Between a gripper's piston and its three radial jaws, one piece must push the jaws out as it rises and pull them in as it falls. Heights are from the underside of its head, jaws open.

Interfaces:
- Jaw slots at 90, 210 and 330°, leaning 35.6° from the axis: 14.5 wide, 3.2 deep, then lips 5.5 thick with a 7.5 gap. The slot's outer face passes radius 18.5 at height 9.6.
- Bronze bush, 16 bore, from −15.6 to −30.6, with a rod seal below it.
- Piston socket, 16 bore, floor at −42; an M8 screw enters by 11.5 and a 2 mm pin sits at radius 6, 48.5°.
- Room: arms within 15.5 wide and radius 27.5; the housing's floor at −14.6 and a cover at 9.9.

Travel is 14.3 down. The jaws' undersides are at −8.8, so at the bottom only the top of the head is still in the jaws, and each arm then carries 1,640 N axially. A single jaw may push 900 N sideways. 600 a year.

Pushing and pulling three slots at once calls for a star with T-headed arms, in one piece with its rod. It is turned and milled from 16MnCr5, case-hardened, and ground on the rod and the pushing faces.

The worst case is the bottom of the travel, where 9.5 − 14.3 + 8.8 = 4 mm of the head's height is still engaged. There 1,640 / sin 35.6° = 2,820 N, friction ignored, presses on 14 × 4 / cos 35.6° = 69 mm²: 41 MPa, which a hard case suits.

The arms are 14 wide, the heads 3 thick and the necks 7. The grooves behind the heads are 6 wide, for lips of 5.5. The head is 9.5 high, 0.4 under the cover, and 49.5 across.

The rod is 15.97 across and 42 long. A relief 1.3 long and 0.2 deep under the head lets the grinding wheel run out. The rod's lower end tapers at 15° to enter the seals, and holds the M8 thread and a hole for the pin.

The part in CadQuery (millimetres):

```python
"""Wedge hook."""

from math import atan, cos, degrees, radians, sin, tan
import cadquery as cq

JAW_ANGLES = (90, 210, 330)
JAW_STROKE = 10
BACKLASH = 0.25  # a hook crosses the play of its slot before the jaw follows
WEDGE_THROW = JAW_STROKE + BACKLASH
PISTON_STROKE = 14.3  # the slides lean 35.6 degrees from the axis
WEDGE_SLOPE = WEDGE_THROW / PISTON_STROKE
WEDGE_ANGLE = degrees(atan(WEDGE_SLOPE))
POINT = tan(radians(31))  # height of a drill's point over its radius
M8 = (8, 1.25, 6.8)
BORE_LEAD = 1.5
SEAL_LEAD_ANGLE = 15
ROD_D = 15.97
ROD_L = 42
JAW_Z = 30
JAW_H = 21
PAD_STEP = 2.6
WEDGE_Z, WEDGE_H, WEDGE_D, WEDGE_W, WEDGE_CORNER = 38.8, 9.5, 49.5, 14, 5.5
SLIDE_TOP_R = 18.5  # where the pushing face meets the top of the jaw's step
HOOK_T, LIP_T, NECK_W = 3, 5.5, 7  # T-head, the jaw's lips behind it, the neck between them
SLIDE_PLAY = 0.2
LIP_PLAY = 0.3
RELIEF_W, RELIEF_DEPTH = 1.3, 0.2  # run-out for grinding the rod
ROD_THREAD = 13.5
ROD_DRILL = 16
PIN_R = 6
PIN_D = 2
PIN_PLAY = 0.1
PIN_ROOM = 4
SWITCH_ANGLE = 48.5


def polar(r, angle):
    """The point r out along angle."""
    a = radians(angle)
    return r * cos(a), r * sin(a)


def slide(angle, z0):
    """The pushing face of the wedge for the jaw at angle, in a piece whose origin lies z0 above the housing's underside, from which JAW_Z and WEDGE_Z count: x down the slope, z out of the wedge."""
    a = radians(WEDGE_ANGLE)
    return cq.Plane(
        origin=(*polar(SLIDE_TOP_R, angle), JAW_Z + JAW_H - PAD_STEP - z0),
        xDir=(*polar(sin(a), angle), -cos(a)),
        normal=(*polar(cos(a), angle), sin(a)),
    )


def turned(points, origin=(0, 0, 0)):
    """The solid that the (radius, height) points sweep about a vertical axis through origin."""
    return cq.Workplane("XZ", origin=origin).polyline(points).close().revolve(360, (0, 0, 0), (0, 1, 0))


def hole(origin, *steps):
    """A hole to subtract, upwards from origin: (diameter, depth) steps and a drill's point."""
    points = [(0, 0)]
    top = 0
    for d, depth in steps:
        points += [(d / 2, top), (d / 2, depth)]
        top = depth
    return turned(points + [(0, top + POINT * d / 2)], origin)


rod = ROD_D / 2

# Three arms out of a turned head
arms = [
    cq.Workplane("XY")
    .box(WEDGE_D, WEDGE_W, WEDGE_H, centered=(False, True, False))
    .rotate((0, 0, 0), (0, 0, 1), angle)
    for angle in JAW_ANGLES
]
wedge = (
    arms[0].union(arms[1]).union(arms[2])
    .edges("|Z")
    .edges(cq.selectors.BoxSelector((-WEDGE_W, -WEDGE_W, -1), (WEDGE_W, WEDGE_W, WEDGE_H + 1)))
    .fillet(WEDGE_CORNER)
    .intersect(cq.Workplane("XY").circle(WEDGE_D / 2).extrude(WEDGE_H))
)
wedge = wedge.union(
    turned([
        (0, 0),
        (rod - RELIEF_DEPTH, 0),
        (rod - RELIEF_DEPTH, -RELIEF_W),
        (rod, -RELIEF_W),
        (rod, BORE_LEAD - ROD_L),
        (rod - BORE_LEAD * tan(radians(SEAL_LEAD_ANGLE)), -ROD_L),
        (0, -ROD_L),
    ])
)

# Each arm: the pushing face, and a groove on each side for the jaw's lips; the slot cutter leaves its corners sharp
for angle in JAW_ANGLES:
    face = slide(angle, WEDGE_Z)
    wedge = wedge.cut(cq.Workplane(face).rect(WEDGE_D, 2 * WEDGE_W).extrude(WEDGE_W))
    wedge = wedge.cut(
        cq.Workplane(face)
        .workplane(offset=-HOOK_T)
        .pushPoints([(WEDGE_H / 2, -WEDGE_W / 2), (WEDGE_H / 2, WEDGE_W / 2)])
        .rect(3 * WEDGE_H, WEDGE_W - NECK_W)
        .extrude(-(SLIDE_PLAY + LIP_T + LIP_PLAY))
    )

wedge = wedge.cut(hole((0, 0, -ROD_L), (M8[0], ROD_THREAD), (M8[2], ROD_DRILL)))
wedge = wedge.cut(hole((*polar(PIN_R, SWITCH_ANGLE), -ROD_L), (PIN_D + PIN_PLAY, PIN_ROOM)))

result = wedge
```
